- Three million a year, six to each module port.
- Job: connect the port's thin metal wall electrically to the panel outside it and to the module inside it.
- Datum: middle of the wall's front edge, at half its thickness; x runs back along the wall, z outward, in mm.
- Wall: 0.25 thick, solderable nickel silver, with a through slot centred at x 0.6, measuring 1.2 across and 0.5 along x.
- Panel: faces the wall at z 0.43 to 0.58, depending on the side of the port, from x 3.6 to 5.1.
- Module: slides along x with its face at about z -0.33, in and out for the life of the port.
- Room: 8.6 across, and back to x 7.2 on both faces.
- Contact must return when panel or module is removed. -55 to +105 °C.

Contact has to be springy within a few tenths of a millimetre, and that settles the thickness. A finger arched to a 5 mm radius and pressed flat strains by t/(2 × 5). At 0.05 mm that is 0.5%, about what hard phosphor bronze stands.

One strip, 7.6 mm wide, folds round the wall's edge and carries three fingers on each face. Their crests stand 0.90 mm from the wall's middle, so the panel squeezes them by 0.33 to 0.48 mm. The tips are free to slide as the arches flatten, and stand 0.2 mm off the wall so that the clip pushes on easily.

A dimple 0.1 mm high on the inner leaf drops into the wall's slot, locating the clip and closing the slot from inside. Solder goes in through a 0.9 x 0.35 mm hole in the outer leaf.

The clip is slotted and arched in a progressive die, folded, then nickel plated.

The model, in CadQuery:

```python
"""EMI clip."""

from math import atan2, cos, radians, sin, tan
import cadquery as cq

T = 0.25
CORNER_R = 0.15
CLIP_T, CLIP_R, FOLD_X = 0.05, 0.15, 0.09  # thin enough to be pressed flat and spring back
FINGERS, FINGER_W, FINGER_GAP = 3, 2.2, 0.5
CLIP_W = FINGERS * (FINGER_W + FINGER_GAP) - FINGER_GAP
CLIP_L = 6.85
SLIT_X = 0.6
ROOT_X, APEX_X, ARCH_R, ARCH_ANGLE = 1.85, 4.75, 5.0, 21  # a creased root would yield in bronze
TIP_LIFT = 0.2  # the tips stand apart to take the wall's edge; module and bezel press them down
DIMPLE_X, DIMPLE_L, DIMPLE_W, DIMPLE_H = 0.6, 0.8, 0.25, 0.1
SOLDER_L = 0.9
SOLDER_W = 0.35
DIMPLE = (DIMPLE_X, 0, -CLIP_R)


def leg_side(d):
    """The ends of the lines and arcs along the upper leg, at a distance d outside its middle line."""
    band_z = CLIP_R + CLIP_T / 2
    apex_z = band_z + (APEX_X - ROOT_X) * tan(radians(ARCH_ANGLE))
    tip_z = (T + CLIP_T) / 2 + TIP_LIFT
    up = radians(ARCH_ANGLE)
    down = atan2(apex_z - tip_z, CLIP_L - APEX_X)

    # centres of the arcs at the root and the apex
    root_x, root_z = ROOT_X - ARCH_R * tan(up / 2), band_z + ARCH_R
    reach = ARCH_R / cos((up + down) / 2)
    arch_x = APEX_X + reach * sin((up - down) / 2)
    arch_z = apex_z - reach * cos((up - down) / 2)

    return [
        (FOLD_X, band_z + d),
        (root_x, root_z - (ARCH_R - d)),
        (root_x + (ARCH_R - d) * sin(up), root_z - (ARCH_R - d) * cos(up)),
        (arch_x - (ARCH_R + d) * sin(up), arch_z + (ARCH_R + d) * cos(up)),
        (arch_x + (ARCH_R + d) * sin(down), arch_z + (ARCH_R + d) * cos(down)),
        (CLIP_L + d * sin(down), tip_z + d * cos(down)),
    ]


def folded_clip():
    """A strip folded round the wall's edge, with arched fingers whose tips slide on both faces."""
    outer, inner = leg_side(CLIP_T / 2), leg_side(-CLIP_T / 2)
    leg = (
        cq.Workplane("XZ")
        .moveTo(*outer[0])
        .lineTo(*outer[1])
        .tangentArcPoint(outer[2], relative=False)
        .lineTo(*outer[3])
        .tangentArcPoint(outer[4], relative=False)
        .lineTo(*outer[5])
        .lineTo(*inner[5])
        .lineTo(*inner[4])
        .tangentArcPoint(inner[3], relative=False)
        .lineTo(*inner[2])
        .tangentArcPoint(inner[1], relative=False)
        .lineTo(*inner[0])
        .close()
        .extrude(CLIP_W / 2, both=True)
    )
    fold_r = CLIP_R + CLIP_T
    fold = (
        cq.Workplane("XZ")
        .moveTo(FOLD_X, fold_r)
        .threePointArc((FOLD_X - fold_r, 0), (FOLD_X, -fold_r))
        .lineTo(FOLD_X, -CLIP_R)
        .threePointArc((FOLD_X - CLIP_R, 0), (FOLD_X, CLIP_R))
        .close()
        .extrude(CLIP_W / 2, both=True)
    )
    slits = (
        cq.Workplane("XY", origin=(SLIT_X + CLIP_L, 0, 0))
        .rarray(1, FINGER_W + FINGER_GAP, 1, FINGERS - 1)
        .slot2D(2 * CLIP_L, FINGER_GAP)
        .extrude(FINGER_W, both=True)
    )
    # solder is fed from outside into the wall's slot
    solder = cq.Workplane("XY", origin=(DIMPLE_X, 0, 0)).slot2D(SOLDER_L, SOLDER_W, 90).extrude(T)
    return (
        fold.union(leg)
        .union(leg.mirror("XY"))
        .cut(slits)
        .edges("not |Y")
        .edges(">X")
        .fillet(CORNER_R)
        .cut(solder)
    )


dimple = (
    cq.Workplane("XY", origin=DIMPLE)
    .slot2D(DIMPLE_L + 2 * DIMPLE_H, DIMPLE_W + 2 * DIMPLE_H, 90)
    .extrude(DIMPLE_H, taper=45)
)
clip = (
    folded_clip()
    .union(dimple)  # it drops into the wall's slot from inside, and closes it
    .cut(dimple.translate((0, 0, -CLIP_T)))
)

result = clip
```
